- Half of a cover round the motor mount at the tip of a drone's arm; it keeps spray and ash off the mount and phase leads.
- Datum: motor axis (z) where it crosses the arm tube's axis (x outward). This half covers y > 0 and meets its partner at y = 0.
- Spinning motor bell: 155 mm across, from z = 54 up.
- Arm tube: 50 mm, entering from the inboard side.
- Motor mount: 88 mm long, 96 mm wide, top at z = 33. Its clamp ears hang to z = −40, within 9 mm of the middle; on this half the heads of their two M5 screws, at x = ±28 and z = −34, stand out to y = 14.
- Fixing: one M4 thread in the mount's side at (−38, 48, 29).
- Motor controller: 62 mm wide, ends at x = −112, stands above z = 33.
- Rotor wash, sun, air at 45 °C. 1,200 a year.

A closed, rounded shell with several openings is moulded work, and 1,200 a year can carry a tool. Glass-filled nylon, PA6-GF30, stays stiff beside a warm motor. Walls are 2.5 mm, and inside corners have at least 1.25 mm radius, so the melt flows and the corners do not crack. The corners of the controller's opening have it too. The screw well is 10 mm across at its floor, which leaves a flat of 7.5 mm inside the radius for the 7 mm screw head; at 8.4 mm the flat would be 6 mm, and the head would ride on the radius. The well's own wall is 1.7 mm, about two thirds of the flank's, so that the flank does not sink around its mouth. The tip panel's 1 mm step is lower than the radius, so its sides are hollow: they rise from the skin in that radius, and the panel's face cuts them off.

The half is drawn along y with 1° of draft. Its straight window edges lean 4°, so the two mould halves shut on them and no slides are needed.

The roof stays at about z = 51, 3 mm under the bell. Its opening is 145 mm across, so the bell overhangs it by 5 mm all round and throws water outside. The tube's opening leaves 0.3 mm. A notch in the floor lets the clamp ears and their screw heads through.

A tapered well takes the screw down to the mount's side, where the wall bears on metal. The flank has a recessed arch, and the tip a panel 1 mm proud.

CAD program (CadQuery, mm):

```python
"""Pod left."""

import math
import cadquery as cq

CLEAR = {3: 3.4, 4: 4.5, 5: 5.5, 6: 6.6, 8: 9, 10: 10.5}
SHELL = 2.5
DRAFT = 1
CORNER_R, SHUT_OFF = SHELL / 2, 4  # inside every corner of a moulded wall; the lean of faces on which a mould shuts
TUBE_D = 50
TUBE_BORE = TUBE_D + 0.1  # in the clamps; the tube is ground
ARM_CLAMP = dict(bore=TUBE_BORE, wall=4, wide=18, pad=33, pad_wide=44, pad_screw=4, apart=34)
MOUNT_LONG = 88
MOUNT_WIDE = 96
BELL_D = 155
ESC_TO = -112
ESC_WIDE = 62
POD_FROM, POD_TO, POD_WIDE, POD_TOP, POD_BOTTOM, POD_SCREW, POD_BLEND = -140, 98, 81, 51, -34, (-38, 29), 7
POD_ARCH = [(66, -46), (30, -10), (-18, 16), (-72, 15), (-116, -2)]
POD_PANEL, POD_PANEL_PROUD = (20, -22, 36), 1  # half width, foot and top of the panel on the tip
WELL_D, WELL_WALL = 10, 1.7  # the screw well at its floor, where a 7 head clears the corner's radius


def tan(degrees):
    return math.tan(math.radians(degrees))


def facet(a, b, c):
    """The plane (point, normal) through three points that run anticlockwise seen from outside."""
    a, b, c = cq.Vector(a), cq.Vector(b), cq.Vector(c)
    return a, (b - a).cross(c - a)


def behind(plane, inset):
    """A large block behind a plane (point, normal) that is moved in by inset."""
    point, normal = cq.Vector(plane[0]), cq.Vector(plane[1]).normalized()
    return cq.Workplane(obj=cq.Solid.makeCylinder(500, 500, point - normal * inset, normal * -1))


def faceted(planes, inset, stock):
    """What is left of the stock behind the planes, each moved in by inset."""
    for plane in planes:
        stock = stock.intersect(behind(plane, inset))
    return stock


def blended(planes, inset, stock, r):
    """The same with all edges rounded, to r at the outer skin."""
    core = faceted(planes, r, stock).solids().val()
    skins = cq.Workplane(obj=core).shell(r - inset).val().Shells()
    outer = max(skins, key=lambda skin: skin.BoundingBox().DiagonalLength)
    return cq.Workplane(obj=cq.Solid.makeSolid(outer))


def rounded(joined, r, *bodies):
    """A body that was joined or cut from these, with a fillet along the edges where they meet."""
    old = cq.Compound.makeCompound([edge for body in bodies for edge in body.edges().vals()])

    def is_new(edge):
        return cq.Vertex.makeVertex(*edge.positionAt(0.5).toTuple()).distance(old) > 1e-3

    return joined.solids().edges().filter(is_new).fillet(r)


def stock(x0, x1, y0, y1, z0, z1):
    return cq.Workplane("XY", origin=(x0, y0, z0)).box(x1 - x0, y1 - y0, z1 - z0, centered=False)


def pod_arch(grow, y):
    centre = cq.Vector(-30, 0, -30)
    corners = [cq.Vector(x, 0, z) for x, z in POD_ARCH] + [cq.Vector(-62, 0, -46)]
    corners = [c + (c - centre).normalized() * grow + cq.Vector(0, y, 0) for c in corners]
    return cq.Wire.assembleEdges([
        cq.Edge.makeSpline(corners[:-1], parameters=[0, 1, 2, 3, 4]),
        cq.Edge.makeLine(corners[-2], corners[-1]),
        cq.Edge.makeLine(corners[-1], corners[0]),
    ])


POD_ROOF, POD_FLOOR = ((0, 0, POD_TOP), (0, tan(DRAFT), 1)), ((0, 0, POD_BOTTOM), (0, tan(DRAFT), -1))
POD_BACK, POD_RAMP = ((POD_FROM, 0, 0), (-1, tan(DRAFT), 0)), ((POD_FROM, 0, 12), (-4, 0.1, 3))


def pod_body(inset):
    """The half on +y; it is drawn from the mould along y."""
    belly = facet((0, POD_WIDE, 24), (1, POD_WIDE, 24), (0, 48, POD_BOTTOM))
    walls = [POD_ROOF, POD_FLOOR, ((0, POD_WIDE, 0), (0, 1, 0)), belly, POD_BACK, POD_RAMP, ((POD_FROM, 44, 0), (-4, 9, 0)),
             ((POD_TO, 0, 14), (5, 0.1, 2)), ((POD_TO, 0, 14), (6, 0.12, -1)),
             ((POD_TO, 28, 0), (1, 0.8, 0)), ((28, POD_WIDE, 0), (1, 2, -0.1))]
    body = blended(walls, inset, stock(-200, 200, -10, 100, -80, 80), POD_BLEND)
    scoop = cq.Workplane(obj=cq.Solid.makeLoft([pod_arch(1.2 * inset - 2, 20), pod_arch(1.2 * inset + 2, 100)], True))
    scoop = scoop.cut(behind(belly, 6 + inset)).solids()
    scoop = scoop.edges().filter(lambda edge: edge.Center().y < 99.99).fillet(CORNER_R + inset)
    body = rounded(body.cut(scoop), CORNER_R + SHELL - inset, body, scoop)
    if not inset:
        half, foot, top = POD_PANEL
        panel = (
            cq.Workplane("YZ", origin=(POD_TO - 20, 0, 0))
            .polyline([(-5, foot - 1), (half, foot), (half, top), (-5, top + 1)])
            .close()
            .extrude(30)
            .edges("|X")
            .fillet(4)
        )
        # The fillet at its foot is higher than the panel, which is therefore cut down afterwards
        body = faceted(walls, -POD_PANEL_PROUD, rounded(body.union(panel), CORNER_R, body, panel))
    r = WELL_D / 2 + (WELL_WALL if inset else 0)
    foot_of_well = cq.Vector(POD_SCREW[0], MOUNT_WIDE / 2 + SHELL - inset, POD_SCREW[1])
    well = cq.Workplane(obj=cq.Solid.makeCone(r, r + 0.8, 40, foot_of_well, cq.Vector(0, 1, 0)))
    if inset:
        return rounded(body.cut(well), CORNER_R, body, well)
    return body.cut(well.faces("<Y").edges().fillet(CORNER_R))


def pod_windows():
    """For the motor, the tube, the controller and the ears of the motor mount; their straight edges lean, so that the mould can shut along them."""
    lean, side, ears, wide = tan(SHUT_OFF), ESC_WIDE / 2 + 0.5, MOUNT_LONG / 2 + 0.3, 17
    back, floor = ESC_TO + 1, ARM_CLAMP["pad"] - 2
    edges = [((back, side, 0), (1, lean, 0)), ((0, side, floor), (0, lean, -1))]
    controller = faceted(edges, 0, stock(POD_FROM, 0, -1, side, 0, POD_TOP + 10))
    foot = ears + (wide + 1) * lean
    notch = (
        cq.Workplane("XY", origin=(0, 0, POD_BOTTOM - 5))
        .polyline([(foot, -1), (ears, wide), (-ears, wide), (-foot, -1)])
        .close()
        .extrude(10)
        .edges("|Z and >Y")
        .fillet(2)
    )
    return [cq.Workplane("XY", origin=(0, 0, POD_TOP - 6)).circle(BELL_D / 2 - 5).extrude(16),
            cq.Workplane("YZ", origin=(POD_FROM - 5, 0, 0)).circle(TUBE_D / 2 + 0.3).extrude(29),
            controller.faces(">Y").edges().fillet(CORNER_R),
            notch]


def make_pod_left():
    pod = pod_body(0).cut(pod_body(SHELL)).intersect(stock(-200, 200, 0, 100, -80, 80))
    for window in pod_windows():
        pod = pod.cut(window)
    screw = (
        cq.Workplane("XZ", origin=(POD_SCREW[0], MOUNT_WIDE / 2, POD_SCREW[1]))
        .circle(CLEAR[4] / 2)
        .extrude(-SHELL)
    )
    return pod.cut(screw)


result = make_pod_left()
```
